This frame joins the drives, shells and wrist housing of a robot hand. Datum: top face's mid-width, 0.8 behind drive origins; x across, y back, z up; mm.

- Four finger drives on top, origins x ±11.3, ±33.9, y −0.8. From each origin: M2.5 screws from below (0, −3.4), (3, 15.2); removable 2 mm dowels (0, 1.2), (6.3, 12.3); greased 8.1 mm gears hanging 2.8 at (±7.1, −2), (±7.1, 5.5), (0, 9.7), (−6.1, 14.1).
- Thumb bracket beneath: key 4.2 wide, 1.2 high, end centres (3.4, 12.5), (11.4, 8.4); M2.5 from above (−2.2, 14.8); wing on drive screw (14.3, 14.4).
- Shells: M2.5, x ±46.6, y −4, 2.7, 9.4, z −15.3, −5.3.
- Wrist: M2.5 from below, x ±40.5, y −0.7, 6, z −22.3.
- Boards: M2 from behind, x −20.1, 19.3, y 20.3, z −2.8; M1.6 from below (25, −5), (25.6, 5), z −7.7.
- Each fingertip: 1 kg, so 9.8 N, 152 up.
- 200 yearly.

Everything in the hand is located from this piece, so I mill it in one from 7075 and anodise it. At 200 a year a casting would need a tool and still have to be machined on most faces.

The deck is 5.5 mm thick. Gear pockets 8.6 mm across and 3.2 mm deep keep 0.25 mm round the gears and hold their grease. The bracket's key slot is 1.4 mm deep, so where it passes under a pocket 0.9 mm of metal remains. Between three rear screw heads and their gear pockets only a sliver of 0.5 mm remains, and the end of one main board screw's hole opens into a pocket.

Dowel holes are 2.03 mm, so a drive lifts off. A fingertip load makes 9.8 N × 152 mm = 1.5 N·m, about 80 N over the 18.6 mm between the drive's two screws.

At each end a cheek 8.6 mm thick hangs down to the wrist housing. It gives the shell screws 4.4 mm of thread and the wrist screws 6 mm. Small bosses carry the boards.

CAD program (CadQuery, mm):

```python
"""Palm frame. The deck's top face, z = 0 in the brief, lies at z = 80.3 here; x and y are the same."""

import math
import cadquery as cq

PITCH = 22.6
KNUCKLE_Y, KNUCKLE_Z = -0.8, 137.8
THUMB_AT, THUMB_YAW = (-23.4, -42.3, 59.5), 27
EYE_X = 7.1
PIVOT_D = 2.03
BOARD_TAP = 3.6
SCREW_TAP = 4.4
HOUSING_END = -51
WEB_T = 3
THRUST_T = 3.5
PLATE_T, DECK_T, GEAR_ROOM, HEAD_SUNK = WEB_T + THRUST_T, 5.5, 3.2, 1.8
PLATE_END = HOUSING_END - PLATE_T
LEAD_SCREWS = [(-EYE_X, -2), (EYE_X, -2), (0, 9.7)]
GEAR_MODULE = 0.3
GEAR_TEETH = 25
GEAR_CENTRES = GEAR_MODULE * GEAR_TEETH
MOTOR_ANGLES = (90, 90, 144)  # where each motor lies, seen from its screw
MOTORS = [(x + GEAR_CENTRES * math.cos(math.radians(a)), y + GEAR_CENTRES * math.sin(math.radians(a))) for (x, y), a in zip(LEAD_SCREWS, MOTOR_ANGLES)]
SLIDER_REACH = 8.5
KEYHOLE = (0, LEAD_SCREWS[2][1] - SLIDER_REACH)  # a drive's front dowel
MODULE_SCREWS = [(0, -3.4), (3, 15.2)]
MODULE_DOWELS = [KEYHOLE, (6.3, 12.3)]
DRIVER_HOLES = [(-3, 6), (-2.4, -4)]
SIDE_SCREWS = [(y, z) for y in (-4, 2.7, 9.4) for z in (65, 75)]
SIDE_FACE = 46.6
HEEL_SCREWS = [(x, y) for x in (-40.5, 40.5) for y in (-0.7, 6)]
CHEEK_END = 58
CHEEK_IN = 38
DECK_TOP = KNUCKLE_Z + PLATE_END
DECK_LOW = DECK_TOP - DECK_T
FINGER_X = [(k - 1.5) * PITCH for k in range(4)]
CARRIER_T = 7
CARRIER_SCREW = (-2.2, 14.8)
KEY_ENDS = (-8, 1)
KEY_W = 4.2
KEY_H = 1.2
THUMB_DRIVER_AT = (28, 1, DECK_LOW - 2.2)
MAIN_AT = (0, 20.3, 64)
MAIN_HOLES = [(u, DECK_LOW + DECK_T / 2 - MAIN_AT[2]) for u in (-19.3, 20.1)]


def outline(points, z):
    """A polygon through (u, v) at height z; a third number rounds that corner."""
    sketch, at = cq.Workplane("XY", origin=(0, 0, z)), [cq.Vector(p[0], p[1]) for p in points]
    for k, p in enumerate(points):
        a, b = (at[k - 1] - at[k]).normalized(), (at[(k + 1) % len(at)] - at[k]).normalized()
        r, half = p[2] if len(p) > 2 else 0, math.acos(max(-1, min(1, a.dot(b)))) / 2
        back = r / math.tan(half)
        start, end = at[k] + a * back, at[k] + b * back
        sketch = sketch.lineTo(start.x, start.y) if k else sketch.moveTo(start.x, start.y)
        if r:
            sketch = sketch.threePointArc(at[k] + (a + b).normalized() * (r / math.sin(half) - r), end)
    return sketch.close()


def discs(points, d, z0, z1):
    """Upright cylinders at (x, y) from z0 to z1."""
    return cq.Workplane("XY", origin=(0, 0, z0)).pushPoints(points).circle(d / 2).extrude(z1 - z0)


def gear_pockets(places):
    """Greased rooms for the six gears of each module, opened where two would leave a feather edge between them."""
    gears, d = [(x + u, y + v) for x, y in places for u, v in LEAD_SCREWS + MOTORS], GEAR_CENTRES + 1.1
    pockets = [(at, d) for at in gears]
    for k, a in enumerate(gears):
        for b in gears[k + 1:]:
            if abs(math.hypot(a[0] - b[0], a[1] - b[1]) - d) < 0.5:
                pockets.append((((a[0] + b[0]) / 2, (a[1] + b[1]) / 2), 6.2))
    return pockets


FRAME_SCREWS = [(x + u, KNUCKLE_Y + v) for x in FINGER_X for u, v in MODULE_SCREWS]
WING_SCREW = FRAME_SCREWS[5]
THUMB_DRIVER_HOLES = [(THUMB_DRIVER_AT[0] + u, THUMB_DRIVER_AT[1] - v) for u, v in DRIVER_HOLES]
MAIN_SCREWS = [(MAIN_AT[0] - u, MAIN_AT[2] + v) for u, v in MAIN_HOLES]
FRAME_DOWELS = [(x + u, KNUCKLE_Y + v) for x in FINGER_X for u, v in MODULE_DOWELS]
KEY_Z = PLATE_END - CARRIER_T / 2

frame = outline([(-SIDE_FACE, -8.2, 1), (18, -8.2, 3.2), (21, -10.5, 2), (28, -10.5, 2), (31, -8.2, 3.2), (SIDE_FACE, -8.2, 1), (SIDE_FACE, 12.5, 2), (42.5, 18.4, 3),
                 *[p for x, _ in MAIN_SCREWS for p in ((x + 4.2, 18.4, 2.1), (x + 2.4, MAIN_AT[1]), (x - 2.4, MAIN_AT[1]), (x - 4.2, 18.4, 2.1))],
                 (-42.5, 18.4, 3), (-SIDE_FACE, 12.5, 2)], DECK_LOW).extrude(DECK_T)

for s in (-1, 1):
    cheek = (
        cq.Workplane("XY", origin=(s * (CHEEK_IN + SIDE_FACE) / 2, (11.6 - 7) / 2, CHEEK_END))
        .rect(SIDE_FACE - CHEEK_IN, 11.6 + 7)
        .extrude(DECK_LOW - CHEEK_END)
        .edges("|Z")
        .fillet(0.8)
    )
    side_holes = cq.Workplane("YZ", origin=(s * SIDE_FACE, 0, 0)).pushPoints(SIDE_SCREWS).circle(2.5 / 2).extrude(-s * SCREW_TAP)
    frame = frame.union(cheek).cut(side_holes)

frame = frame.union(discs(THUMB_DRIVER_HOLES, 4.2, THUMB_DRIVER_AT[2], DECK_LOW))

for at, d in gear_pockets([(x, KNUCKLE_Y) for x in FINGER_X]):
    frame = frame.cut(discs([at], d, DECK_TOP - GEAR_ROOM, DECK_TOP))

frame = (
    frame
    .cut(discs(FRAME_SCREWS + [CARRIER_SCREW], 2.7, DECK_LOW, DECK_TOP))
    .cut(discs([p for p in FRAME_SCREWS if p != WING_SCREW], 4.7, DECK_LOW, DECK_LOW + HEAD_SUNK))
    .cut(discs(FRAME_DOWELS, PIVOT_D, DECK_LOW, DECK_TOP))  # the dowels slip in, so that a module lifts off
)

# takes the carrier's key
yaw = math.radians(THUMB_YAW)
key_slot = (
    cq.Workplane(cq.Plane(origin=(THUMB_AT[0], THUMB_AT[1], DECK_LOW), xDir=(math.cos(yaw), -math.sin(yaw), 0), normal=(0, 0, 1)))
    .center(-sum(KEY_ENDS) / 2, -KEY_Z)
    .slot2D(KEY_ENDS[1] - KEY_ENDS[0] + KEY_W, KEY_W)
    .extrude(KEY_H + 0.2)
)
main_holes = cq.Workplane("XZ", origin=(0, MAIN_AT[1], 0)).pushPoints(MAIN_SCREWS).circle(2 / 2).extrude(SCREW_TAP)

frame = (
    frame
    .cut(key_slot)
    .cut(discs([CARRIER_SCREW], 4.7, DECK_TOP - 2.7, DECK_TOP))
    .cut(discs(HEEL_SCREWS, 2.5, CHEEK_END, CHEEK_END + 6))
    .cut(discs(THUMB_DRIVER_HOLES, 1.6, THUMB_DRIVER_AT[2], THUMB_DRIVER_AT[2] + BOARD_TAP))
    .cut(main_holes)
)

result = frame
```
